Design the pinion that takes a robot's waist torque from the motor to a large gear beside it.

All heights are measured down from the motor's mounting face. The shaft is 22 mm in diameter and 58 mm long, with a 6 mm wide key from 22 to 54 mm and an M8 thread in its end. The mating gear has module 2, 96 teeth and a 20 degree pressure angle. Its 20 mm wide teeth lie from 90 to 110 mm down, and its axis is 125 mm from the shaft. The housing floor is at 115 mm.

The pinion is fixed to the shaft first, then lowered with the motor through a 65 mm hole. Torque is 9.55 N m rated and 29 N m peak, in both directions, at 3,000 rpm in grease. The mating teeth are hardened. Quantity: 300 a year.

Centres of 125 mm at module 2 leave 125 − 96 = 29 teeth. They measure 62 mm over the tips and pass the 65 mm hole. The peak tooth force is 29 / 0.029 = 1,000 N, or about 70 MPa at the root. Wear against a hardened gear matters more, so I use 16MnCr5, hobbed and case-hardened, with the bore ground afterwards.

The gear lies well below the shaft's end, so the pinion is 97 mm long. A 40 mm sleeve takes in 44 mm of the shaft and grips 41 mm of it. It is thinner than the 53 mm root circle, so the hob runs out freely. The teeth are 22 mm wide, 1 mm over at each side.

An M8 screw from below clamps a 20 mm thick web against the shaft's end, and its head hides in a 20 mm bore. The keyway ends blind at that web, so an 8 mm cross hole gives the cutting tool its run-out.

The grinding wheel needs a run-out too. If the 22 mm bore met the web in a sharp corner, the wheel would leave it tight there, and that could keep the shaft's end off the web. So the bore has a groove at the web, 23 mm in diameter and 3 mm wide, turned before hardening.

The part in CadQuery (millimetres):

```python
"""Waist pinion. Its lower end lies on z = 0, 111 mm below the motor's mounting face, and z points up to the motor. WAIST_WHEEL_Z and PEDESTAL_Z are heights above the robot's foot."""

import math
import cadquery as cq

LEAD_IN = 0.5
KEYS = {22: (6, 32, 3.5, 2.8)}  # DIN 6885 by shaft: width, length, depth in shaft and hub

WAIST_MOTOR_SHAFT = 22
WAIST_MOTOR_SHAFT_L = 58
WAIST_MODULE = 2
WAIST_PINION_TEETH = 29
WAIST_WHEEL_Z = 322
WAIST_WHEEL_W = 20
PEDESTAL_Z = 403
MOTOR_PLATE_T = 16
WAIST_ADAPTER_T = 13


def polar(r, angle):
    return r * math.cos(math.radians(angle)), r * math.sin(math.radians(angle))


BACKLASH = 0.06  # of a module


def tooth_gaps(module, teeth, height):
    """The gaps of an involute spur gear of 20 degrees, with a tooth on +x."""
    pitch = module * teeth / 2
    base, root, tip = pitch * math.cos(math.radians(20)), pitch - 1.25 * module, pitch + module + 0.2

    def involute(r):
        a = math.acos(min(base / r, 1))
        return math.tan(a) - a

    def half(r):
        return math.degrees((math.pi + 2 * BACKLASH) / (2 * teeth) - involute(pitch) + involute(r))

    low = root + 0.3 * module
    left, right = ([polar(r, s * half(r)) for r in (low, pitch, tip)] for s in (1, -1))
    gap = (
        cq.Workplane("XY")
        .moveTo(*right[0])
        .threePointArc(right[1], right[2])
        .lineTo(*left[2])
        .threePointArc(left[1], left[0])
        .threePointArc((root, 0), right[0])
        .close()
        .extrude(height)
        .val()
    )
    return (
        cq.Workplane("XY")
        .polarArray(0, 180 / teeth, 360, teeth)
        .eachpoint(lambda place: gap.moved(place))
    )


WAIST_MOTOR_Z = PEDESTAL_Z + MOTOR_PLATE_T + WAIST_ADAPTER_T
WAIST_PINION_Z = WAIST_WHEEL_Z - 1
WAIST_SHAFT_END = WAIST_MOTOR_Z - WAIST_MOTOR_SHAFT_L - WAIST_PINION_Z
WAIST_PINION_GROOVE = (23, 3)  # diameter and width: the run-out of the wheel that grinds the bore, turned before hardening
WAIST_PINION_KEYWAY = (WAIST_SHAFT_END + 3.5, WAIST_SHAFT_END + 44)

tip_r = WAIST_MODULE * (WAIST_PINION_TEETH + 2) / 2
hub_r = 40 / 2
bore_r = WAIST_MOTOR_SHAFT / 2
groove_r = WAIST_PINION_GROOVE[0] / 2
gear_top = WAIST_WHEEL_W + 2
top = WAIST_SHAFT_END + 44

outside = [
    (tip_r - LEAD_IN, 0),
    (tip_r, LEAD_IN),
    (tip_r, gear_top - LEAD_IN),
    (tip_r - LEAD_IN, gear_top),
    (hub_r, gear_top),
    (hub_r, top - LEAD_IN),
    (hub_r - LEAD_IN, top),
]
inside = [
    (10 + LEAD_IN, 0),
    (10, LEAD_IN),
    (10, WAIST_SHAFT_END - 20),
    (4.5, WAIST_SHAFT_END - 20),
    (4.5, WAIST_SHAFT_END),
    (groove_r, WAIST_SHAFT_END),
    (groove_r, WAIST_SHAFT_END + WAIST_PINION_GROOVE[1]),
    (bore_r, WAIST_SHAFT_END + WAIST_PINION_GROOVE[1]),
    (bore_r, top - LEAD_IN),
    (bore_r + LEAD_IN, top),
]
pinion = (
    cq.Workplane("XZ")
    .polyline(outside + inside[::-1])
    .close()
    .revolve(360, (0, 0, 0), (0, 1, 0))
)

# run-out of the keyway
relief = cq.Workplane("YZ", origin=(hub_r, 0, WAIST_SHAFT_END + 5)).circle(8 / 2).extrude(-12)

# A hub's keyway toward +x.
key_width, _, _, key_depth = KEYS[WAIST_MOTOR_SHAFT]
keyway = cq.Workplane("XY", origin=(0, 0, WAIST_PINION_KEYWAY[0])).box(
    bore_r + key_depth,
    key_width,
    WAIST_PINION_KEYWAY[1] - WAIST_PINION_KEYWAY[0],
    centered=(False, True, False),
)

result = (
    pinion
    .cut(relief)
    .cut(keyway)
    .cut(tooth_gaps(WAIST_MODULE, WAIST_PINION_TEETH, gear_top))
)
```
